The base plate of a stamping die is 680 mm from front to back and stands on four outer supports. It needs two identical ones between them, against sagging. We build one die this year, so two pieces. Take x from the support's centre line and y from the plate's middle.

- The plate's underside lies 100 mm above the press bed, and all six supports must carry together.
- One support may have to take the whole trimming load of 500 kN.
- Slugs fall past one of them, from x = 22 outward. Their passage through the plate is 3.5 mm wider a side, so it begins at x = 18.5, and a slug can drift that far.
- Tools cover the plate's top out to y ±228, and stay on when the support is removed.
- Over the other support, two spring plugs, 22 mm across, lie in the plate's underside at x = −1, y = ±161. Air and strip oil come out of a 2.5 mm hole, 7.5 mm off each plug's centre at any angle, and must get away.

A plain bar of S235, 35 × 680 × 100 mm, is enough here. With two drain grooves across its top, about 22,100 mm² still bears, and 500,000 / 22,100 = 23 N/mm², which is low for this steel.

The slugs set the width. The side of a 40 mm bar lies at x = 20, which is 1.5 mm into their passage, and a slug can catch on it. At 35 mm the side lies at x = 17.5 and leaves the passage 1 mm clear. The bar runs the full depth of the plate.

The bar is milled all round, then ground to height together with the other supports. One that was left low would carry nothing until the plate had sagged onto it.

The grooves are 24 mm wide and 3 mm deep, at y ±161, and open at both sides. A plug's vent reaches at most 7.5 + 1.25 = 8.75 mm from its centre, so it always lies over the 12 mm half width. Both bars have the grooves, so either fits either place.

Two M12 threads in the top, at y ±302, take screws from above. There the heads lie outside the tools and can be reached.

CAD program (OpenSCAD, mm):

```openscad
// Middle parallel.

$fn = 96;

SHOE_W = 680;
CORNER = 6;
FOOT_TAP = 24;  // depth of the M12 threads
PARALLEL_H = 100;
PARALLEL_W = 35;  // its side stays 1 clear of the slugs' passage
CLAMP_PARALLEL_W = 50;
MIDDLE_SCREW_Y = [-302, 302];
STRIP_W = 305;

LIFTER_D = 16;
LIFTER_Y = (STRIP_W + LIFTER_D) / 2 + 0.5;
DRAIN_W = 24;  // width of the grooves that drain the spring plugs
DRAIN_DEPTH = 3;
M12_PITCH = 1.75;
eps = 0.01;


// Upright bar on z = 0 with its four vertical edges chamfered.
module bar(w, l, h, c) {
    linear_extrude(h)
        hull() {
            square([w - 2 * c, l], center = true);
            square([w, l - 2 * c], center = true);
        }
}


// Blind thread down from the origin; the core drill goes three pitches further.
module tap(m, pitch, depth) {
    translate([0, 0, -depth])
        cylinder(d = m, h = depth + eps);
    translate([0, 0, -depth - 3 * pitch])
        cylinder(d = m - pitch, h = 3 * pitch + eps);
}


difference() {
    bar(PARALLEL_W, SHOE_W, PARALLEL_H, CORNER / 2);

    for (y = MIDDLE_SCREW_Y)
        translate([0, y, PARALLEL_H])
            tap(12, M12_PITCH, FOOT_TAP);

    for (y = [-LIFTER_Y, LIFTER_Y])
        translate([-CLAMP_PARALLEL_W, y - DRAIN_W / 2, PARALLEL_H - DRAIN_DEPTH])
            cube([2 * CLAMP_PARALLEL_W, DRAIN_W, DRAIN_DEPTH + eps]);
}
```
